A silicone finger has to stay on its printed holder while tendons bend it every way. The finger ends in a soft flange that cannot hold a screw, and this part secures it. Datum: the holder's lower face on the finger's axis, with the finger pointing down.
- The flange is 34 mm square and 3 mm thick. Below it the finger is 29 mm in diameter.
- The flange has four 3.1 mm holes at ±13, ±13 mm. Above them the holder has slots 3.2 mm wide, 4 mm long toward the axis and 6 mm deep.
- Worst load: 6 N sideways at the fingertip, 107 mm below the flange. The tendons themselves press the finger upward.
- The finger may be glued in for good; it is replaced with its holder.
- Indoor use. 150 a year.

Silicone tears at a point load, so the flange should be held all round. I use a square frame of 34 mm with a 29.4 mm hole, which slips over the finger and backs the whole flange from below.

Four pegs of 3 mm, 8 mm long, stand on the frame. They pass the flange's 3 mm and reach 5 mm into the holder's slots, where they are glued. The slots take up small errors of pitch.

A side load of 6 N at 107 mm is 0.64 N m. Over pegs 26 mm apart, two on a side, that pulls each with about 12 N. The glued area is π × 3 × 5 = 47 mm², so the joint sees about 0.3 MPa.

The frame is 2 mm thick. Between the pegs it is only 2.3 mm wide, but there it just backs the silicone. PETG is printed flat with the pegs up, so it needs neither supports nor a mould.

The model, in OpenSCAD:

```openscad
// Root plate. z = 0 lies on the finger's axis, 81 above the holder's lower face (MODULE_BOTTOM); the finger points to -z.

$fn = 96;
eps = 0.01;

MODULE_BOTTOM = -81;
ROOT_W = 34;
ROOT_T = 3;
ROOT_PLATE_T = 2;
PEG_D = 3;
PEG_AT = 13;
PEG_L = 8;
ROOT_D = 29;

function grid(width, height) =
    [for (p = [[-1, -1], [1, -1], [1, 1], [-1, 1]]) [p.x * width / 2, p.y * height / 2]];

ROOT_Z = MODULE_BOTTOM - ROOT_T;  // where the finger leaves its square flange
PEGS = grid(2 * PEG_AT, 2 * PEG_AT);

module plate() {
    translate([0, 0, ROOT_Z - ROOT_PLATE_T])
        linear_extrude(ROOT_PLATE_T)
            difference() {
                offset(r = 1) square(ROOT_W - 2, center = true);
                circle(d = ROOT_D + 0.4);
            }
    for (p = PEGS)
        translate([p.x, p.y, ROOT_Z - eps])
            cylinder(d = PEG_D, h = PEG_L + eps);
}

plate();
```
